- Datum: the robot's upright axis, and the top of its round chassis plate as height 0.
- The part steadies the plastic skirt of an indoor robot near a joint between its two halves, where feet and bed wheels knock it.
- Chassis plate: an M4 thread at radius 226 mm. There is metal to stand on only from 219.5 to 240 mm.
- Skirt: its inner face lies at radius 242.7 mm at height 0 and leans inward by 1.1 degrees. Being formed, it can lie up to 2 mm further in. An M3 countersunk screw comes through it at height 18 mm, square to the wall.
- A turning wheel hub reaches out to 216 mm.
- Load: a knock of 100 N inward at the screw.
- Four per robot, 800 a year.

An angle of 3 mm steel does this: laser-cut, bent once and tapped. The leg leans 1.1 degrees with the skirt, so the screw pulls the wall flat against it, with 0.15 mm of play at the nominal wall.

The wall can lie 2 mm further in, so the foot has a slot that lets the bracket slide 2.5 mm toward the axis before its M4 screw is tightened. The foot starts at 220 mm, on the narrow strip of plate and clear of the hub.

At 16 mm wide, the weakest section is beside the slot, where 11.5 mm of width remain. A 100 N knock 18 mm up gives 1,800 N mm over 11.5 × 3² / 6 = 17 mm³, or about 105 MPa.

Three millimetres also give the M3 thread six turns, so no nut is needed behind the leg. The leg ends 8 mm above the screw.

The model, in build123d:

```python
"""Skirt bracket, toward +x from the robot's axis. Here z counts from the floor, so the top of the chassis plate is at z = 74."""

from build123d import *

CLEAR = {3: 3.4, 4: 4.5, 5: 5.5, 6: 6.6}
WALL = 3
SKIRT_Z = 32
SKIRT_TOP = 212
SKIRT_R, SKIRT_TOP_R = 246.5, 243  # 1 degree of draft
SKIRT_SIDE_Z = 92
SKIRT_BRACKET_W, SKIRT_FOOT_R, SKIRT_FOOT_END, SKIRT_SLIDE = 16, 226, 6, 2.5  # the bracket slides in to suit the formed wall
CHASSIS_Z = 70
PLATE_T = 4
CHASSIS_TOP = CHASSIS_Z + PLATE_T
STOUT_T = 3
SWITCH_ANGLE, SWITCH_Z = 55, 150
DOWN = (Align.CENTER, Align.CENTER, Align.MAX)
X, Y, Z = Vector(1, 0, 0), Vector(0, 1, 0), Vector(0, 0, 1)


def at(point, axis=Z, across=None):
    """A place at a point, with its z along axis."""
    return Plane(origin=point, x_dir=across, z_dir=axis).location


def front(y=0, z=0):
    """An upright plane seen from the front: x to the right, y up."""
    return Plane((0, y, z), X, -Y)


def skirt_radius(z):
    return SKIRT_R + (SKIRT_TOP_R - SKIRT_R) * (z - SKIRT_Z) / (SKIRT_TOP - SKIRT_Z)


SKIRT_SEAT, SWITCH_SEAT = (Rot(0, 0, turn) * at((skirt_radius(z), 0, z), (SKIRT_TOP - SKIRT_Z, 0, SKIRT_R - SKIRT_TOP_R), Y) for turn, z in ((0, SKIRT_SIDE_Z), (90 - SWITCH_ANGLE, SWITCH_Z)))


def bent(t, *path, r=None):
    """The section of a sheet t thick that lies to the left of a path, bent at an inside radius r (t if left out)."""
    near = [Vector(p) for p in path]
    lefts = [(b - a).normalized().rotate(Axis.Z, 90) for a, b in zip(near, near[1:])]
    far = [p + (u + v) * (t / (1 + u.dot(v))) for p, u, v in zip(near, lefts[:1] + lefts, lefts + lefts[-1:])]
    with BuildSketch() as section:
        Polygon(*near, *far[::-1], align=None)
        for k in range(1, len(near) - 1):
            inner, outer = (far[k], near[k]) if lefts[k - 1].cross(lefts[k]).Z > 0 else (near[k], far[k])
            fillet(section.vertices().sort_by_distance(inner)[0], r or t)
            fillet(section.vertices().sort_by_distance(outer)[0], (r or t) + t)
    return section.sketch


leg = [(skirt_radius(z) - WALL - 0.15, z) for z in (CHASSIS_TOP, SKIRT_SIDE_Z + 8)]
with BuildPart() as bracket:
    extrude(front() * bent(STOUT_T, (SKIRT_FOOT_R - SKIRT_FOOT_END, CHASSIS_TOP), *leg), amount=SKIRT_BRACKET_W / 2, both=True)
    with BuildSketch(Plane.XY.offset(CHASSIS_TOP)):
        with Locations((SKIRT_FOOT_R + SKIRT_SLIDE / 2, 0)):
            SlotCenterToCenter(SKIRT_SLIDE, CLEAR[4])
    extrude(amount=STOUT_T, mode=Mode.SUBTRACT)
    with Locations(SKIRT_SEAT):
        Cylinder(1.5, 3 * STOUT_T, align=DOWN, mode=Mode.SUBTRACT)

result = bracket.part
```
